Hangs a tilting camera pod under the nose of a toy drone. Datum: centreline x = 0, nose toward −y, z up.

- Above: the deck's underside at z 32.9. Short screws come down through it at (±16.6, −46.4). Long ones go up at (±19, −41.3), through this part and the deck into the canopy.
- In front: two cheeks carry the pod. Each has a slot 3.7 mm high, open inward and to the rear and ending at x ±18.45 and y −55, and a 1.4 mm screw that comes from the front at x ±16.6, z 21.3.
- The pod tilts about y −58.5, z 17. It is 25.2 mm wide and sweeps 12.6 mm behind that axis; its cables run straight back.
- Behind: the hull's front wall at y −44, 14.8 mm to each side.
- Load: a pod of under 10 g, 15 mN m from its servo, and knocks in landing.
- One per aircraft, 200,000 a year.

The pod's back swings to y −45.9 and the hull starts at −44, so there is no room for a plate behind it. I make an upside-down U instead, 1.8 mm thick, with legs 27.2 mm apart. The pod dips between them and its cables pass through the middle.

From each leg a lug 3.6 mm square reaches 8.6 mm forward into the cheek's slot. The square takes the servo's torque, and the screw only has to pull.

At the top each side has two fixings 5 mm apart fore and aft, so that a knock on the camera doesn't pry on a single screw. One is a 3.6 mm post for the short screw. The other is a tab 1.2 mm thick for the long one, with a rib on both sides.

ABS, moulded. Yoke, lugs and tabs all draw fore and aft; a slide forms the upright holes.

The model, in build123d:

```python
"""Camera bracket."""

import math
from build123d import *

DRAFT = 1.0
PILOT = 1.1
SCREW_HOLE = 1.6
DECK_Z = 32.9
NOSE_SCREW = (19, -41.3)
TILT_AT = (0, -58.5, 17)
CHEEK_SCREW = (16.6, 4.3)
LUG = 3.6
LUG_Y = 3.5
BRACKET_Y, BRACKET_TAB, BRACKET_TAB_HALF, BRACKET_TAB_END, BRACKET_RIB = (-46.4, -44.6), 1.2, 3.3, -38.7, 3.6
BRACKET_SCREW, BRACKET_POST_D, BRACKET_POST_Z = (CHEEK_SCREW[0], BRACKET_Y[0]), 3.6, 26.5


def tan(degrees):
    return math.tan(math.radians(degrees))


def point(u, v, h, along):
    """u, v across the axis 'along' (z: x, y; y: x, z; x: y, z), and h on it."""
    return Vector({"z": (u, v, h), "y": (u, h, v), "x": (h, u, v)}[along])


def rect(u0, u1, v0, v1, r=0):
    return [(u0, v0, r), (u1, v0, r), (u1, v1, r), (u0, v1, r)]


def whole(half):
    """A symmetric outline from the corners on its + side."""
    return [*half, *((-c[0], *c[1:]) for c in reversed(half))]


def both(*solids):
    return [copy for s in solids for copy in (s, s.mirror(Plane.YZ))]


def bends(corners, inset):
    """For each corner (u, v, radius) of an outline that is moved in by inset: where its arc starts and ends, its centre and its angle."""
    spots = [Vector(c[0], c[1]) for c in corners]
    hand = math.copysign(1, sum(a.cross(b).Z for a, b in zip(spots, spots[1:] + spots[:1])))
    out = []
    for k, spot in enumerate(spots):
        into, away = (spot - spots[k - 1]).normalized(), (spots[(k + 1) % len(spots)] - spot).normalized()
        turn = math.atan2(into.cross(away).Z, into.dot(away))
        left = Vector(-into.Y, into.X)
        spot += (left + Vector(-away.Y, away.X)) * (hand * inset / (1 + into.dot(away)))
        r = corners[k][2] if len(corners[k]) > 2 else 0
        r = r and max(r - inset * hand * math.copysign(1, turn), 0.1)
        reach = r * abs(math.tan(turn / 2))
        out.append((spot - into * reach, spot + away * reach, spot - into * reach + left * math.copysign(r, turn), math.degrees(turn) if r else 0))
    return out


def stack(corners, *levels, along="z"):
    """A solid of one outline; each level is a height and how far the outline is moved in there."""
    rings = [[([point(p.X, p.Y, h, along) for p in bend[:3]], bend[3]) for bend in bends(corners, inset)] for h, inset in levels]
    normal = point(1, 0, 0, along).cross(point(0, 1, 0, along))
    arc = lambda p, angle: Edge.make_three_point_arc(p[0], p[2] + (p[0] - p[2]).rotate(Axis((0, 0, 0), normal), angle / 2), p[1])
    faces = []
    for ring in (rings[0], rings[-1]):
        edges = [arc(p, angle) for p, angle in ring if angle]
        edges += [Edge.make_line(ring[k - 1][0][1], p[0]) for k, (p, _) in enumerate(ring) if (ring[k - 1][0][1] - p[0]).length > 1e-5]
        faces.append(Face(Wire(edges)))
    for low, high in zip(rings, rings[1:]):
        for k, ((p, angle), (q, _)) in enumerate(zip(low, high)):
            if (low[k - 1][0][1] - p[0]).length > 1e-5:
                faces.append(Face(Wire.make_polygon([low[k - 1][0][1], p[0], q[0], high[k - 1][0][1]])))
            if angle and (q[2] - p[2]).cross(normal).length < 1e-6:
                faces.append(Face.revolve(Edge.make_line(p[0], q[0]), abs(angle), Axis(p[2], normal * math.copysign(1, angle))))
            elif angle:
                faces.append(Face.make_surface_from_curves(arc(p, angle), arc(q, angle)))
    return Solid(Shell(faces)).fix()


def slab(corners, h0, h1, inset=0, draft=DRAFT, along="z"):
    """An outline drawn out from h0 to h1, narrowing by its draft."""
    return stack(corners, (h0, inset), (h1, inset + abs(h1 - h0) * tan(draft)), along=along)


def peg(u, v, d, h0, h1, draft=DRAFT, along="z"):
    """A round boss or hole, d across at h0 and narrowing toward h1 by its draft."""
    plane = Plane(point(u, v, h0, along), z_dir=point(0, 0, h1 - h0, along))
    if not draft:
        return Solid.make_cylinder(d / 2, abs(h1 - h0), plane)
    return Solid.make_cone(d / 2, d / 2 - abs(h1 - h0) * tan(draft), abs(h1 - h0), plane)


def bore(u, v, d, h0, h1, along="z"):
    return peg(u, v, d, h0, h1, 0, along)


def under(profile, along, lift=0, reach=60):
    """All that lies below a side profile."""
    line = [(p[0], p[1] + lift, *p[2:]) for p in profile]
    return slab([*line, (line[-1][0], -80), (line[0][0], -80)], -reach, reach, draft=0, along=along)


x, z = CHEEK_SCREW[0], TILT_AT[2] + CHEEK_SCREW[1]
front, back = BRACKET_Y
yoke = whole([(x - 3, DECK_Z - 2.2, 1), (x - 3, z - 3, 1), (x + 3, z - 3, 2), (x + 3, DECK_Z - BRACKET_RIB - 1.5), (NOSE_SCREW[0] + BRACKET_TAB_HALF, DECK_Z - BRACKET_RIB), (NOSE_SCREW[0] + BRACKET_TAB_HALF, DECK_Z)])
with BuildPart() as bracket:
    add(slab(yoke, back, front, draft=0, along="y"))
    add(both(slab(rect(x - LUG / 2, x + LUG / 2, z - LUG / 2, z + LUG / 2, 0.4), front, TILT_AT[1] + LUG_Y, -0.08, 0.6, "y")))
    add(both(bore(*BRACKET_SCREW, BRACKET_POST_D, BRACKET_POST_Z, DECK_Z)))
    # each tab has a rib on both sides of its screw
    left, right, low = NOSE_SCREW[0] - BRACKET_TAB_HALF, NOSE_SCREW[0] + BRACKET_TAB_HALF, DECK_Z - BRACKET_RIB
    channel = [(left, low), (left + 1.1, low), (left + 1.1, DECK_Z - BRACKET_TAB - 0.03), (right - 1.1, DECK_Z - BRACKET_TAB - 0.03), (right - 1.1, low), (right, low), (right, DECK_Z), (left, DECK_Z)]
    add(both(slab(channel, back, BRACKET_TAB_END, draft=0.5, along="y") - under([(back + 2, low), (BRACKET_TAB_END + 1, DECK_Z - BRACKET_TAB)], "x")))
    add(both(bore(x, z, PILOT, TILT_AT[1], TILT_AT[1] + LUG_Y + 5, "y"), bore(*NOSE_SCREW, SCREW_HOLE, 29, 34), bore(*BRACKET_SCREW, PILOT, DECK_Z - 5, DECK_Z)), mode=Mode.SUBTRACT)

result = bracket.part
```
